- Datum: the seat on a copper lug; distances run along the axis toward the bushing unless noted.
- The part carries 200 A, and 10 kA for 0.2 s, from lug to bushing contacts.
- Lug: 14 mm thick, tapped 3/8-16 UNC right through. Behind it is a 10 mm recess, ending 20.1 mm behind the seat. The fitter starts the thread blind.
- Contact fingers: grip a 12.7 mm diameter, starting at 81 mm. The metal must end at 93 mm.
- Insulating tip: held by a 6.35 mm core that enters the end by 15 mm, glued and cross-pinned with a 2 mm pin at 7.5 mm from the end.
- Torque wrench: sleeve over the rod, 4 mm drive pin 20.5 mm from the end, 13.5 N·m.
- Sliding contact, often live. 40,000 a year.

Tightening decides the material. At 13.5 N·m the preload is about 7.1 kN, or 165 MPa in the 7.4 mm thread relief, and about 230 with twist. Chromium copper bears that with margin and still conducts well. The rod is turned from 12.7 mm bar, so the contact diameter needs no cutting, and silvered for the sliding contact.

The thread is followed by a 7.5 mm pilot about three pitches long, which lines the rod up before the thread bites. The stud is 19.5 mm long and clears the recess's end by 0.6 mm.

At the other end a 6.5 mm hole, 15.5 mm deep, leaves room for glue round the core. The 4.2 mm wrench hole lies beyond its drill point, so the two don't meet. This is the smallest section for current: about 74 mm², 2.7 A/mm², warming about 23 K in a fault.

The part in build123d (millimetres):

```python
"""Probe rod. Its seat on the lug is at x = 0, and the bushing lies toward -X."""

from math import radians, tan
from build123d import *

MOUTH_X = -124  # the elbow's mouth; this, SHOULDER_X and FLOOR_X count from the middle of the lug, 7 mm behind the seat
CUFF_DEPTH = 12
SOCKET_DEPTH = 88
SHOULDER_X = MOUTH_X + CUFF_DEPTH
FLOOR_X = SHOULDER_X + SOCKET_DEPTH
PALM_T = 14
THREAD_D = 9.525
PROBE_D, EDGE_BREAK, SEAM_BREAK = 12.7, 0.5, 0.2
CONTACT_REACH = 76  # metal beyond the floor of the elbow's socket, which is 17 mm from the seat; the bushing's fingers begin about 64 mm from that floor
ROD_L = CONTACT_REACH - FLOOR_X - PALM_T / 2
RELIEF_D, RELIEF_L, THREAD_END = 7.4, 2.5, 13
PILOT_D, PILOT_CHAMFER, STUD_L = 7.5, 0.8, 19.5  # three pitches of pilot line the stud up before its thread bites
WRENCH_HOLE, WRENCH_FROM_END = 4.2, 20.5  # for the drive pin of a torque wrench whose sleeve slides over the probe
CORE_HOLE = 6.5
CORE_HOLE_DEPTH = 15.5
PIN_D = 2
PIN_FROM_END = 7.5
DRILL_ANGLE = 118


def section(*corners, plane=Plane.XZ):
    """A closed outline; a corner's third number is its radius."""
    with BuildSketch(plane) as outline:
        Polygon(*[corner[:2] for corner in corners], align=None)
        for u, v, radius in (corner for corner in corners if len(corner) == 3):
            fillet(outline.vertices().sort_by_distance((u, v, 0))[0], radius)
    return outline.sketch.face()


def drill_point(d):
    return d / 2 / tan(radians(DRILL_ANGLE / 2))


r, lead, hole_end = PROBE_D / 2, (THREAD_D - PILOT_D) / 2, CORE_HOLE_DEPTH - ROD_L
with BuildPart() as rod:
    revolve(section((STUD_L, 0), (STUD_L, PILOT_D / 2 - PILOT_CHAMFER), (STUD_L - PILOT_CHAMFER, PILOT_D / 2),
                    (THREAD_END + lead, PILOT_D / 2), (THREAD_END, THREAD_D / 2), (RELIEF_L, THREAD_D / 2),
                    (RELIEF_L, RELIEF_D / 2), (0, RELIEF_D / 2), (0, r),
                    (SEAM_BREAK - ROD_L, r), (-ROD_L, r - SEAM_BREAK), (-ROD_L, CORE_HOLE / 2 + EDGE_BREAK),
                    (EDGE_BREAK - ROD_L, CORE_HOLE / 2), (hole_end, CORE_HOLE / 2), (hole_end + drill_point(CORE_HOLE), 0)), Axis.X)
    with Locations((WRENCH_FROM_END - ROD_L, 0)):
        Hole(WRENCH_HOLE / 2)
    with Locations((PIN_FROM_END - ROD_L, 0)):
        Hole(PIN_D / 2)

result = rod.part
```
